- A pull line, 0.8 mm thick, runs through a steel sleeve of 2 mm outside diameter. This part holds the sleeve's end while a coil spring pushes it forward to keep the line taut.
- Datum: the spring's seat at z 0, of PLA, with a 2 mm hole for the line.
- Spring: 5 outside, 4.4 inside, solid at about 6 mm. It works between 8 and 28 mm and must never go solid.
- Housing bore: 5.4 up to z 29.3, then narrowing to 3.9, open at z 32.5. The sleeve comes in from that end.
- Load: about 1 N in normal use. When the motor stalls, the line's full 110 N pushes the sleeve toward the seat.
- The line slides to and fro at every grasp and must not chafe.
- 25 a year.

The stall load decides the material. The sleeve's end presses 110 N on a ring between 2 and 1.5 mm across, 1.4 mm² at most, which is 80 MPa or more. Printed plastic would give way. Free-cutting brass bears it and turns quickly from bar.

The part is 17.5 long. A flange of 5 x 1.5 sits on the spring. Below it a tail, 4 across and 8 long, runs inside the coil with 0.2 a side. It lands on the seat while the spring is still 8 mm long, so the stall load bypasses the spring. On the PLA the tail's end gives about 12 MPa.

Above the flange an 8 mm nose, 3.5 across, enters the narrow bore in the upper part of the travel, and the cone there stops the flange at the top. The sleeve's socket is 2.1 wide and 5 deep, which leaves a 0.7 wall.

The line's bore is 1.5. Its tail end is countersunk by 0.3, so the line meets no sharp edge.

The model, in CadQuery:

```python
"""Sleeve tube. Takes the sleeve's end, which the line's pull keeps seated; its tail bottoms before the spring goes solid. Origin under the flange."""

import math
import cadquery as cq

SPRING_D = 5
TUBE_D, TUBE_FLANGE_T, TUBE_TAIL, TUBE_TAIL_D, TUBE_NOSE, TUBE_BORE, TUBE_SOCKET_D, TUBE_SOCKET_L, TUBE_EDGE = 3.5, 1.5, 8, 4, 8, 1.5, 2.1, 5, 0.3


def tan(angle):
    return math.tan(math.radians(angle))


def turned(profile):
    """A profile of radii and heights, turned about z."""
    return cq.Workplane("XZ").polyline(profile).close().revolve(360, (0, 0, 0), (0, 1, 0))


def drilled(diameter, depth):
    """A blind hole that ends in the drill's point."""
    r = diameter / 2
    return turned([(0, 0), (r, 0), (r, -depth), (0, -depth - r / tan(59))])


r, tail, top = TUBE_D / 2, TUBE_TAIL_D / 2, TUBE_FLANGE_T + TUBE_NOSE
tube = turned([
    (0, -TUBE_TAIL), (tail, -TUBE_TAIL), (tail, 0),
    (SPRING_D / 2, 0), (SPRING_D / 2, TUBE_FLANGE_T), (r, TUBE_FLANGE_T),
    (r, top - TUBE_EDGE), (r - TUBE_EDGE, top), (0, top),
])
tube = tube.cut(drilled(TUBE_SOCKET_D, TUBE_SOCKET_L).translate((0, 0, top)))
tube = tube.faces("<Z").workplane(origin=(0, 0, -TUBE_TAIL)).hole(TUBE_BORE)
tube = tube.faces("<Z").edges(cq.selectors.RadiusNthSelector(0)).chamfer(TUBE_EDGE)  # no edge for the line to chafe on

result = tube
```
